Front upright of a slewing mast on a lifting manipulator. It carries the inner pivots of two parallel links. Heights are from its foot.

- Ends: a foot disc at 0 and a cap plate at 777.
- Back: joined to a second tube, 152 deep, 76 wide, wall 7. Its back wall has a hand hole 44 wide and 120 high, centred at 130.
- Pivots: at 233 and 449, on the tube's middle. Each has two bolted holders with 32 mm spigots, seated 150 apart, with M6 screws 25 above and below.
- Links: 76 square, 88 wide over the pivot bushes, put in from the front. The lower one sits 12 below its pivot. They swing ±30° and must stay free to 33.5°.
- Through the back: 8 and 5 mm cables at about 195; switch leads at 314 and 584; M5 bracket screws at 389 and 509, 16 apart.
- Load: 6.1 kN m of forward bending, shared with the rear tube.
- Indoors; 40 a year.

The pivots need two accurate seats in line, on walls that also carry the mast. A 152 × 102 × 8 tube in S355, sawn to 777, gives both.

Two windows are milled in the front wall only. They are 90 wide, so an 88 mm link end passes. Their top edges lie 66 above the lower pivot and 80 above the upper one, where the links touch only at 34°. With that strip missing, and the rear tube's hand hole level with it, the two tubes together see about 6.1 kN m / 184 000 mm³ = 33 MPa, at the rear tube's back.

After welding, one stroke bores both 32 mm seats of a pivot. A 33 mm mouth, 3.5 deep, lets the tool run out and leaves a 4.5 mm land. Spot faces 1 deep bring the holders to 150 apart, whatever the tube measures.

The back wall gets a 36 × 96 cable opening with rounded corners, two 12 mm grommet holes and four M5 threads.

CAD program (CadQuery, mm):

```python
"""Mast front tube."""

import math
import cadquery as cq

BASE_T = 25
POST_L = 1829
FLANGE_T = 20
FLANGE_Z = BASE_T + POST_L
RING_H = 56
RING_Z = FLANGE_Z + FLANGE_T
DISC_T = 16
MAST_Z, MAST_L = RING_Z + RING_H + DISC_T, 777
FRONT_DEEP = 102
FRONT_W = 152
FRONT_R = 14
FRONT_WALL = 8
PIVOT_Z, PIVOT_GAP = 2179, 216
WINDOW_W, WINDOW_R = 90, 7
WINDOWS = [(-118, 66), (PIVOT_GAP - 85, PIVOT_GAP + 80)]  # from and to, above the lower pivot; the links meet their top edges at 34 degrees
WAY = (36, 96)
WAY_R = 10
WAY_Z = -38
GROMMET_HOLE = 12
HOLDER_D = 46
HOLDER_END = 20
HOLDER_PITCH = 50
HOLDER_SPIGOT = 32
SPOT_DEEP, SPOT_RIM = 1, 0.5  # spot faces square the holders to their bores, and are 150 apart whatever the tube measures
SEAT_MOUTH, SEAT_MOUTH_DEEP = HOLDER_SPIGOT + 1, 3.5  # both seats of a pivot are bored in one stroke, which runs out in this wider mouth
LIMIT_WAY_Z = 135
BRACKET_SCREWS = [(-8, 60), (8, 60)]


def polar(r, degrees):
    return r * math.cos(math.radians(degrees)), r * math.sin(math.radians(degrees))


def box_section(w, h, wall, r, length):
    outer = cq.Workplane("XY").rect(w, h).extrude(length).edges("|Z").fillet(r)
    inner = cq.Workplane("XY").rect(w - 2 * wall, h - 2 * wall).extrude(length).edges("|Z").fillet(r - wall)
    return outer.cut(inner)


def window(w, h, r, z, depth):
    """A rounded opening's tool, from the tube's middle plane along X."""
    return cq.Workplane("YZ", origin=(0, 0, z)).rect(w, h).extrude(depth).edges("|X").fillet(r)


MAST_PIVOTS = [PIVOT_Z - MAST_Z + k * PIVOT_GAP for k in (0, 1)]
HOLDER_SCREWS = [(0, -HOLDER_PITCH / 2), (0, HOLDER_PITCH / 2)]
LIMIT_WAYS = [MAST_PIVOTS[1] + s * LIMIT_WAY_Z for s in (1, -1)]
BRACKET_THREADS = [(y, MAST_PIVOTS[1] + s * z) for s in (1, -1) for y, z in BRACKET_SCREWS]


def holder_outline(plane, rim=0):
    middle, end = HOLDER_D / 2 + rim, HOLDER_END / 2 + rim
    touch = math.degrees(math.asin((HOLDER_D - HOLDER_END) / HOLDER_PITCH))
    ax, ay = polar(middle, touch)
    bx, by = polar(end, touch)
    by += HOLDER_PITCH / 2
    tip = HOLDER_PITCH / 2 + end
    return (
        plane.moveTo(ax, -ay)
        .threePointArc((middle, 0), (ax, ay))
        .lineTo(bx, by)
        .threePointArc((0, tip), (-bx, by))
        .lineTo(-ax, ay)
        .threePointArc((-middle, 0), (-ax, -ay))
        .lineTo(-bx, -by)
        .threePointArc((0, -tip), (bx, -by))
        .close()
    )


tube = box_section(FRONT_DEEP, FRONT_W, FRONT_WALL, FRONT_R, MAST_L)
for low, high in WINDOWS:
    tube = tube.cut(window(WINDOW_W, high - low, WINDOW_R, MAST_PIVOTS[0] + (low + high) / 2, FRONT_DEEP))
tube = tube.cut(
    cq.Workplane("XZ")
    .pushPoints([(0, z) for z in MAST_PIVOTS])
    .circle(HOLDER_SPIGOT / 2)
    .extrude(FRONT_W / 2, both=True)
)
tube = tube.cut(
    cq.Workplane("XZ")
    .pushPoints([(0, z + dz) for z in MAST_PIVOTS for _, dz in HOLDER_SCREWS])
    .circle(6 / 2)
    .extrude(FRONT_W / 2, both=True)
)
tube = tube.cut(window(*WAY, WAY_R, MAST_PIVOTS[0] + WAY_Z, -FRONT_DEEP))
tube = tube.cut(
    cq.Workplane("YZ").pushPoints([(0, z) for z in LIMIT_WAYS]).circle(GROMMET_HOLE / 2).extrude(-FRONT_DEEP)
)
tube = tube.cut(cq.Workplane("YZ").pushPoints(BRACKET_THREADS).circle(5 / 2).extrude(-FRONT_DEEP))
for x, y, z in [(0, s * FRONT_W / 2, z) for s in (-1, 1) for z in MAST_PIVOTS]:
    side = cq.Workplane("XZ", origin=(x, y, z))
    tube = tube.cut(holder_outline(side, SPOT_RIM).extrude(SPOT_DEEP, both=True))
    mouth = cq.Workplane("XZ", origin=(x, y, z)).circle(SEAT_MOUTH / 2).extrude(SEAT_MOUTH_DEEP, both=True)
    tube = tube.cut(mouth)

result = tube
```
